Under a crawling robot hangs a bare computer board, 85 x 56 mm, with its soldered side down and the moving track below it. Design the guard between them. From the board's centre, its holes are at x = -39 and 19 mm, y = ±24.5 mm, with posts above, 5.5 mm in diameter, that take 2.2 mm tapping screws driven from below. Soldered pins stand out up to 1.5 mm from the board. The track runs 16 mm below the board and comes within 11.5 mm when the spine arches. Where a step's edge, lying across the body, presses the track inward, the track slides along x on the guard with up to 20 N, and nothing may catch it. That force must reach the posts and not the solder joints. Five a year are needed.

This is a skid as much as a cover, so its lower face is smooth and is printed on the bed. ABS is stiff enough and costs no tooling.

The plate is 90 x 58 x 3 mm, a little larger than the board all round. Both ends are ramped 2 mm over 3 mm, and the screw heads are sunk 2 mm, so the track finds no edge. The ramps rise from the bed at only 34°, too flat to print cleanly in the air, so they are printed on support and sanded smooth. Four bosses 2.5 mm high stand under the posts. They keep the floor clear of the pins and carry the push straight up. The whole guard takes 5.5 mm of the 11.5 mm available.

The worst push is at the end, 26 mm beyond the last bosses: 20 x 26 = 520 N mm. The floor and its two rims together have 181 mm⁴ about an axis 1.6 mm up, so the rims' tops, 3.4 mm above that, are stressed most: 520 on 181/3.4 = 53 mm³ gives 10 MPa, a third of the 30 MPa or so that printed ABS bears along its layers. If the floor bends upward there, the 2 mm rims along both sides meet the board's bare edges after 0.5 mm, before the floor can reach the pins.

The model, in FreeCAD:

```python
"""Computer guard. Its sliding face lies at z = 0, ramped at both ends, with the screws sunk in it."""

import FreeCAD as App
import Part
from FreeCAD import Vector

FIT = 0.3  # the bosses are this much wider than the posts all round
POST_D = 5.5
BOARD_HOLE_D = 2.4
COMPUTER_HOLES = [(x, y) for x in (-39, 19) for y in (-24.5, 24.5)]  # 58 x 49, the single-board computer's standard
GUARD_SIZE, GUARD_R, GUARD_BOSS, GUARD_RIM, GUARD_RAMP, GUARD_SINK = (90, 58, 3), 5, 2.5, 2, (3, 2), (4.6, 2)

length, width, floor = GUARD_SIZE
(ramp, rise), (sink_d, sink) = GUARD_RAMP, GUARD_SINK

guard = Part.makeBox(length, width, floor, Vector(-length / 2, -width / 2, 0))
guard = guard.makeFillet(GUARD_R, [e for e in guard.Edges if abs(e.Length - floor) < 1e-6])

ramps = []
for s in (1, -1):
    corners = [(length / 2 - ramp, 0), (length / 2, 0), (length / 2, rise), (length / 2 - ramp, 0)]
    profile = Part.Face(Part.makePolygon([Vector(s * x, -width, z) for x, z in corners]))
    ramps.append(profile.extrude(Vector(0, 2 * width, 0)))
guard = guard.cut(ramps)

added = []
for y in (width / 2 - GUARD_RIM, -width / 2):
    added.append(Part.makeBox(length - 2 * GUARD_R, GUARD_RIM, GUARD_RIM, Vector(GUARD_R - length / 2, y, floor)))
holes = []
for x, y in COMPUTER_HOLES:
    added.append(Part.makeCylinder(POST_D / 2 + FIT, floor + GUARD_BOSS - sink, Vector(x, y, sink)))
    holes.append(Part.makeCylinder(BOARD_HOLE_D / 2, floor + GUARD_BOSS, Vector(x, y, 0)))
    holes.append(Part.makeCylinder(sink_d / 2, sink, Vector(x, y, 0)))
guard = guard.fuse(added).removeSplitter().cut(holes).removeSplitter()

result = guard
Part.show(result)
```
